This plate is the floor of a delivery robot's cabin and joins it to the base. 1,000 a year; the robot must stay light.

Datum: its centre, top face; front is −y.

- Posts below, M6: (±165,−112), (±165,167).
- Uprights above, M6: (±184,−112), (±184,160), each placed by 3 mm pins 6.5 mm either side in x. Each pulls or pushes with up to 280 N.
- M4 threads for trim: (±90,±187), (±187,−20), (±187,70). For the food tub's supports: (±120,210), (±105,−105), (±150,−50), (±150,110).
- Pressed-in door pivots and stops, 7.1 mm: (±156,−90), (±92.5,−139.4), (±212.4,−138.4).
- Cable grommets, 20 mm: (±180,108).
- Ways for a screwdriver: (±40,−160), (±120,−160), (±100,177.5), (±145,177.5), (±73,−140), (±73,−50), (±84,41), (±84,159), (16,159), (0,41).
- Room: inside a trim 441.7 mm square, corner radius 56.
- Spills possible.

Nearly everything here is a hole in the right place, so a flat laser-cut plate is the natural form. Aluminium keeps it to about 2 kg and needs no coating against spills.

The thickness follows from the uprights, which stand about 20 mm beside the posts. 280 N × 20 mm, on a strip 40 mm wide less the 6.6 mm screw hole, gives about 63 MPa in 4 mm sheet. That is well below the alloy's yield of some 160 MPa. 4 mm also gives an M4 thread more than five turns, so trim and supports screw straight into the plate without nuts.

The pins get holes of 3.1 mm, drilled in a jig with the threads, because they decide where the uprights stand.

The plate is 440 mm square with 55 mm corners and follows the trim at about 0.9 mm. The ways for a screwdriver are 10 mm wide. All 18 must be shut with sealing plugs in use, since a spill would run through them to the computer and the power board below.

The model, in OpenSCAD:

```openscad
// Lower deck. Its underside is on z = 0, so the brief's datum, the top face, is on z = 4.
// With the food tub and the plugs out, a driver reaches the screws of the shells, the
// computer and the power board through it.

$fn = 96;

function polar(radius, angle, about = [0, 0]) = about + radius * [cos(angle), sin(angle)];

// Each place with its mirror image across x = 0.
function pairs(places) = [for (p = places) for (side = [1, -1]) [side * p.x, p.y]];

// The four corners at x and y from a middle.
function grid(x, y, about = [0, 0]) = [for (p = pairs([[x, -y], [x, y]])) about + p];

CABIN_CORNER = 165;
CLEAR_M6 = 6.6;  // ISO 273 clearance hole
CLINCH_POST_M4 = 7.1;
GROMMET_HOLE = 20;
DRIVER_HOLE = 10;
DOWEL_HOLE = 3.1;
UPRIGHT_DOWEL = 6.5;
SHELL_SCREWS = pairs([[40, -160], [120, -160], [100, 177.5], [145, 177.5]]);
COMPUTER_Y = -95;
COMPUTER_HOLES = [73, 45];
POWER_BOARD_Y = 100;
POWER_BOARD_HOLES = concat(grid(84, 59), [[16, 59], [0, -59]]);
DECK_T = 4;
DECK_HALF = 220;
UPRIGHT_X = 184;
FRONT_Y = -112;
REAR_Y = 160;
UPRIGHTS = pairs([[UPRIGHT_X, FRONT_Y], [UPRIGHT_X, REAR_Y]]);
POSTS = pairs([[165, FRONT_Y], [165, 167]]);
TRIM_SCREWS = pairs([[90, -187], [187, -20], [187, 70], [90, 187]]);
TRUNK_X = 180;
TRUNK_Y = 108;
FLOOR_SCREWS = pairs([[120, 210]]);
FLOOR_RESTS = pairs([[105, -105], [150, -50], [150, 110]]);
SHAFT_AT = [180, -148];
PIVOT_AT = [156, -90];
CRANK_L = 58;
CRANK_SHUT = 242;
DOOR_SWING = 110;
GUIDE_LINK_SHUT = 224;
LINK_EYE = 18;
LINK_WAIST = 10;
CRANK_EYE = 24;
CRANK_FLANK = 90 - asin((CRANK_EYE - LINK_EYE) / 2 / CRANK_L);
DOOR_STOP_D = CLINCH_POST_M4;
SHUT_STOP_AT = 80;
OPEN_STOP_AT = 30;
SHUT_STOP = polar((LINK_WAIST + DOOR_STOP_D) / 2, GUIDE_LINK_SHUT - 90,
                  polar(SHUT_STOP_AT, GUIDE_LINK_SHUT, PIVOT_AT));
OPEN_STOP = polar(OPEN_STOP_AT, CRANK_SHUT + DOOR_SWING + CRANK_FLANK - 90,
                  polar((CRANK_EYE + DOOR_STOP_D) / 2, CRANK_SHUT + DOOR_SWING + CRANK_FLANK, SHAFT_AT));

// Round holes of one diameter at their places.
module holes(d, places) {
    for (p = places) translate(p) circle(d = d);
}

UPRIGHT_PINS = pairs([[UPRIGHT_DOWEL, 0]]);
DECK_DOWELS = [for (u = UPRIGHTS) for (p = UPRIGHT_PINS) u + p];
COMPUTER_SCREWS = grid(COMPUTER_HOLES.x, COMPUTER_HOLES.y, [0, COMPUTER_Y]);
POWER_BOARD_SCREWS = [for (p = POWER_BOARD_HOLES) p + [0, POWER_BOARD_Y]];
SHELF_ACCESS = concat(COMPUTER_SCREWS, POWER_BOARD_SCREWS);
TRUNKS = pairs([[TRUNK_X, TRUNK_Y]]);
PIVOTS = pairs([PIVOT_AT]);

module level_deck_holes() {
    holes(GROMMET_HOLE, TRUNKS);
    holes(CLINCH_POST_M4, concat(PIVOTS, pairs([SHUT_STOP, OPEN_STOP])));
    holes(4, concat(TRIM_SCREWS, FLOOR_SCREWS, FLOOR_RESTS));
}

linear_extrude(height = DECK_T)
    difference() {
        offset(r = DECK_HALF - CABIN_CORNER) square(2 * CABIN_CORNER, center = true);
        holes(CLEAR_M6, concat(POSTS, UPRIGHTS));
        holes(DOWEL_HOLE, DECK_DOWELS);
        holes(DRIVER_HOLE, concat(SHELL_SCREWS, SHELF_ACCESS));
        level_deck_holes();
    }
```
